Each arm of a crop-spraying drone ends in a motor pod, and this part is the pod's wall and its hold on the arm; 600 are needed a year. From the point where the rotor's vertical axis crosses the arm's axis, x outward, the arm is a 40 mm tube ending at x = -57, with a 3.2 mm hole in either side at x = -64 that sets the rotor upright; the motor has an 89.8 mm spigot, 1.5 deep, under a 94 mm rim that seats at z = +11, a 92 mm lid closes the pod at z = -14, and four M4 screws on an 80 mm circle, 45° off the arm, run from lid to motor. Inside go a 52 x 36 x 17 mm controller, centred, underside at z = -18, and leads through a rubber bush of 17.9 mm at z = -1.5, while lift peaks at 170 N and torque at 7 N m, in spray and wash water.

The part has to hold a tube level, keep the rotor upright and still leave room for the controller. I mill it from 6061-T6, which suits one piece with a round pocket and a cross bore.

The pocket is 90 mm, which leaves a 2 mm wall under the motor's rim; only at the four screws does it swell into 9 mm bosses, clear of the controller's corners. The recess for the 1.5 mm spigot is 1.8 deep, so the motor seats on the rim alone.

The tube goes 50 mm into the grip. A 1.5 mm slit on both sides, 37 mm long, lets four M4 screws pinch it. Beyond the slit, two M3 screws enter the tube's side holes and clock it, so no jig is needed at assembly. At the tube's end lift makes only 170 N x 57 mm = 9.7 N m, which the 60 mm wide neck carries easily, even with the 18 mm lead hole through it.

The model, in CadQuery:

```python
"""Motor mount."""

import math
import cadquery as cq

SIDES = (1, -1)
CLEAR = {3: 3.4, 4: 4.5, 5: 5.5, 6: 6.6, 8: 9}  # ISO 273, medium
LEAD_IN = 0.5
ARM_D = 40
POD_D, POD_WALL, POD_LOW, POD_TOP, POD_SCREW_R, POD_BOSS_R = 94, 2, -14, 11, 40, 4.5
NECK_W, NECK_X, GRIP_END, GRIP_FLOOR, GRIP_D, NECK_WAY = 60, -53, -107, -57, 45, 18
EAR_H, PINCH_XS, PINCH_Y, PINCH_SEAT, SLIT_W, SLIT_END = 14, (-99, -82), 25.5, 5, 1.5, -70
GRIP_SCREW_X = -64
SPIGOT_H = 1.5
SPIGOT_RELIEF = 0.3  # under the motor's spigot, so that it seats on the pod's rim alone
LOCK_SCREW = 3


def polar(r, degrees):
    return r * math.cos(math.radians(degrees)), r * math.sin(math.radians(degrees))


def ring_of(r, count, start=0):
    return [polar(r, start + 360 / count * k) for k in range(count)]


POD_SCREWS = ring_of(POD_SCREW_R, 4, 45)


def bossed_pocket(d, z, blend=4.2):
    """The round room of a motor pod, with a boss at each of its four screws."""
    r, reach = d / 2 - blend, POD_BOSS_R + blend
    spread = math.degrees(math.acos((r ** 2 + POD_SCREW_R ** 2 - reach ** 2) / (2 * r * POD_SCREW_R)))
    pocket = cq.Workplane("XY", origin=(0, 0, z)).moveTo(*polar(d / 2, spread - 45))
    for angle in range(45, 360, 90):
        centre = cq.Vector(*polar(POD_SCREW_R, angle))
        before, after = (
            centre + (cq.Vector(*polar(r, angle + s * spread)) - centre) * (POD_BOSS_R / reach) for s in (-1, 1)
        )
        pocket = (
            pocket.threePointArc(polar(d / 2, angle - 45), polar(d / 2, angle - spread))
            .tangentArcPoint(before, relative=False)
            .tangentArcPoint(after, relative=False)
            .tangentArcPoint(polar(d / 2, angle + spread), relative=False)
        )
    return pocket.close()


room = POD_D - 2 * POD_WALL

# pod and neck
plan = cq.Workplane("XY", origin=(0, 0, POD_LOW))
mount = (
    plan.circle(POD_D / 2)
    .extrude(POD_TOP - POD_LOW)
    .union(plan.center(NECK_X / 2, 0).rect(-NECK_X, NECK_W).extrude(POD_TOP - POD_LOW))
    .edges("|Z")
    .edges(cq.selectors.BoxSelector((NECK_X + 1, -NECK_W, POD_LOW), (-1, NECK_W, POD_TOP)))
    .fillet(10)
)

# grip, with its ears
r, corner = GRIP_D / 2, cq.Vector(NECK_W / 2, EAR_H / 2)
touch = math.degrees(math.atan2(corner.y, corner.x) + math.acos(r / corner.Length))
y, z = polar(r, touch)
grip = (
    cq.Workplane("YZ", origin=(GRIP_END, 0, 0))
    .moveTo(corner.x, -corner.y)
    .lineTo(corner.x, corner.y)
    .lineTo(y, z)
    .threePointArc((0, r), (-y, z))
    .lineTo(-corner.x, corner.y)
    .lineTo(-corner.x, -corner.y)
    .lineTo(-y, -z)
    .threePointArc((0, -r), (y, -z))
    .close()
    .extrude(NECK_X - GRIP_END)
)
mount = mount.union(grip)

# room for the motor, and its spigot
mount = mount.cut(bossed_pocket(room, POD_LOW).extrude(POD_TOP - POD_LOW))
mount = mount.cut(
    cq.Workplane("XY", origin=(0, 0, POD_TOP)).circle(room / 2).extrude(-(SPIGOT_H + SPIGOT_RELIEF))
)

# bore for the arm, with its lead-in
bore = (
    cq.Workplane("XY")
    .polyline([
        (GRIP_END, 0),
        (GRIP_END, ARM_D / 2 + LEAD_IN),
        (GRIP_END + LEAD_IN, ARM_D / 2),
        (GRIP_FLOOR, ARM_D / 2),
        (GRIP_FLOOR, 0),
    ])
    .close()
    .revolve(360, (0, 0, 0), (1, 0, 0))
)
neck_way = (
    cq.Workplane("YZ", origin=(GRIP_FLOOR, 0, (POD_TOP + POD_LOW) / 2)).circle(NECK_WAY / 2).extrude(20)
)
slit = cq.Workplane("XY", origin=((GRIP_END + SLIT_END) / 2, 0, 0)).box(SLIT_END - GRIP_END, 2 * NECK_W, SLIT_W)
mount = mount.cut(bore).cut(neck_way).cut(slit)

# pinch screws
pinches = [(x, s * PINCH_Y) for x in PINCH_XS for s in SIDES]
mount = (
    mount.cut(cq.Workplane("XY", origin=(0, 0, PINCH_SEAT)).pushPoints(pinches).circle(8 / 2).extrude(GRIP_D))
    .cut(cq.Workplane("XY").pushPoints(pinches).circle(CLEAR[4] / 2).extrude(PINCH_SEAT))
    .cut(cq.Workplane("XY").pushPoints(pinches).circle(4 / 2).extrude(-GRIP_D))
)

# pod screws and lock screw
mount = mount.cut(plan.pushPoints(POD_SCREWS).circle(CLEAR[4] / 2).extrude(POD_TOP - POD_LOW))
mount = mount.cut(
    cq.Workplane("XZ", origin=(GRIP_SCREW_X, 0, 0)).circle(LOCK_SCREW / 2).extrude(NECK_W / 2, both=True)
)

result = mount
```
